The control cabinet on a mobile robot, 590 mm wide and 780 mm high, needs its door, four a year. Measure from the cabinet's lower left front corner. A plinth fills the lowest 80 mm. The cabinet's sealing face lies 22 mm behind the door's front, and a hollow seal 22.4 mm high goes between.

Two hinges on the right side, at 200 and 660 mm up, each have two M4 screws 36 mm apart, 13 mm behind the front. M4 closing screws enter at 14 across, 160 and 700 up, each through a spacer tube 20.1 mm long that is welded behind the sheet and stops the door. The front carries an isolator handle at (95, 670) with screws 27 mm above and below, which a shaft with a 22 mm cross pin enters from the cabinet as the door shuts; a 22 mm cable gland at (530, 420) with screws 26 mm to each side; and a pendant hook with screws at (290, 605) and (290, 630), loaded with about 20 N. An earth stud sits at (540, 250).

A flat sheet of this size would bow away from its seal, so the door is a shallow pan: 1.9 mm mild steel with all four edges folded back 21 mm. The folds stiffen it and give the hinges a side to sit on.

It is 590 mm wide and runs from 82 to 780 mm up, 2 mm clear of the plinth. The flanges stop short of each other at the corners, so the blank folds without tearing. From sheet to sealing face there are 20.1 mm, which squeezes the seal by 2.3 mm.

The folds end 1 mm short of the sealing face. At 22 mm, those at top and bottom would reach it with no gap, and a fold only 0.3 mm too deep would touch 11 mm from the hinge pins and hold the far edge about 16 mm open. The spacer tubes, not the folds, keep the 20.1 mm.

Sheet this thin holds no useful M4 thread. Hinges, handle, gland and hook therefore get 5.4 mm holes for clinch nuts, and can be screwed on from outside. The closing screws pass through 4.5 mm holes. The isolator's hole is 30 mm, so the 22 mm cross pin swings through with room as the door shuts.

The part in CadQuery (millimetres):

```python
"""Cabinet door."""

import cadquery as cq

T2 = 1.9
CLEAR = {3: 3.4, 4: 4.5, 5: 5.5, 6: 6.6, 8: 9, 10: 11, 12: 13.5, 16: 17.5, 20: 22}
CLINCH_HOLE = 5.4
CABINET_W = 590
CABINET_H = 780
DOOR_DEPTH = 22
DOOR_FOLD = DOOR_DEPTH - 1  # the folds stay clear of the sealing face
PLINTH = 80
SHEET_BEND = 2
HINGES_Z = (200, 660)
DOOR_SCREWS = [(14, 160), (14, 700)]
ISOLATOR_AT = (95, 670)
HOOK_AT = (290, 580)
SOCKET_AT = (530, 420)
DOOR_EARTH = (540, 250)
HINGE_SCREWS_Y = (13, 42)
GLAND_HOLE = 22


def moved(points, at):
    return [(at[0] + x, at[1] + y) for x, y in points]


def holes(on, points, d, depth):
    return on.pushPoints(points).circle(d / 2).extrude(-depth)


DOOR_LOW, CORNER_R = PLINTH + 2, SHEET_BEND + T2
ENTRY_SCREWS = [(-26, 0), (26, 0)]
HOOK_SCREWS = [(0, 25), (0, 50)]
HANDLE_SCREWS = [(0, -27), (0, 27)]
CROSS_PIN = (3, 22)
DOOR_LEAF = HINGE_SCREWS_Y[0]


def folded(on, start, end):
    """The section of a bent sheet: a front from start to end, with a fold back at each end."""
    return (
        on.moveTo(start, DOOR_FOLD)
        .lineTo(start, CORNER_R)
        .tangentArcPoint((start + CORNER_R, 0), relative=False)
        .lineTo(end - CORNER_R, 0)
        .tangentArcPoint((end, CORNER_R), relative=False)
        .lineTo(end, DOOR_FOLD)
        .lineTo(end - T2, DOOR_FOLD)
        .lineTo(end - T2, CORNER_R)
        .tangentArcPoint((end - CORNER_R, T2), relative=False)
        .lineTo(start + CORNER_R, T2)
        .tangentArcPoint((start + T2, CORNER_R), relative=False)
        .lineTo(start + T2, DOOR_FOLD)
        .close()
    )


def hinge_screws(y):
    return [(y, z + dz) for z in HINGES_Z for dz in (-18, 18)]


def make_cabinet_door():
    w, h = CABINET_W, CABINET_H
    upright = cq.Workplane("XY", origin=(0, 0, DOOR_LOW + CORNER_R + 1))
    across = cq.Workplane("ZY", origin=(w - CORNER_R - 1, 0, 0))
    front = cq.Workplane("XZ")
    side = cq.Workplane("YZ", origin=(w, 0, 0))
    clinched = moved(HOOK_SCREWS, HOOK_AT) + moved(ENTRY_SCREWS, SOCKET_AT) + moved(HANDLE_SCREWS, ISOLATOR_AT)
    return (
        folded(upright, 0, w)
        .extrude(h - DOOR_LOW - 2 * CORNER_R - 2)
        .union(folded(across, DOOR_LOW, h).extrude(w - 2 * CORNER_R - 2))
        .cut(holes(front, DOOR_SCREWS, CLEAR[4], T2))
        .cut(holes(front, [ISOLATOR_AT], CROSS_PIN[1] + 8, T2))
        .cut(holes(front, [SOCKET_AT], GLAND_HOLE, T2))
        .cut(holes(front, [DOOR_EARTH], 5, T2))
        .cut(holes(front, clinched, CLINCH_HOLE, T2))
        .cut(holes(side, hinge_screws(DOOR_LEAF), CLINCH_HOLE, T2))
    )


result = make_cabinet_door()
```
